Needed: 320,000 a year of a small roller on which the hinged skirts of a pool cleaner follow the pool floor. Two share one steel pin, one on each end, and turn with it.

- Pin: 4 mm, knurled 0.1 mm proud near its ends.
- Measured from the skirt's middle, the pin ends at 22.5 mm, the skirt's own barrel at 15.4 mm, and the next skirt's space begins at 25 mm.
- The pin's axis runs 7 mm above the floor. The skirt's cover curves round it at 7.35 mm radius.
- The roller must stay on by its press fit alone, and the pin's steel end must not touch tiles or liner.
- Load: up to 7.5 N each.
- Wet sand, chlorinated water and sun.

The axle height sets the diameter at 14 mm. Acetal takes up little water and grips a knurled pin, so each roller is a plain press fit in a 3.94 mm hole.

The hole is blind, 7 mm deep in a length of 9.1 mm. That leaves 2.1 mm of plastic over the pin's end, so no steel can scratch the pool. Seated 0.25 mm from the skirt's barrel, the roller ends 0.25 mm short of the next skirt's space.

A solid roller would be 5 mm thick from pin to tread and would sink as it cooled. I cut a groove 3 mm wide round its middle, down to 8.4 mm diameter, which leaves 2.2 mm over the pin and two narrow treads. The groove makes the mould part along the axis, and a single slide pin forms the hole.

The model, in CadQuery:

```python
"""Roller. Origin in the middle of its inner end, 15.65 mm from the skirt's middle; z runs outward along the pin."""

import cadquery as cq

PIN_4_TIGHT = 3.94
ROLLER_D, ROLLER_HOLE = 14, 7

r = ROLLER_D / 2
roller = (
    cq.Workplane("XZ")
    .polyline([
        (PIN_4_TIGHT / 2, 0), (4, 0), (r - 0.3, 0.2), (r, 0.5),
        (r, 2.6), (4.2, 2.9), (4.2, 5.3), (r, 5.6),
        (r, 8.3), (r - 0.5, 8.8), (0, 9.1),
        (0, ROLLER_HOLE), (PIN_4_TIGHT / 2, ROLLER_HOLE),
    ])
    .close()
    .revolve(360, (0, 0, 0), (0, 1, 0))
)

result = roller
```
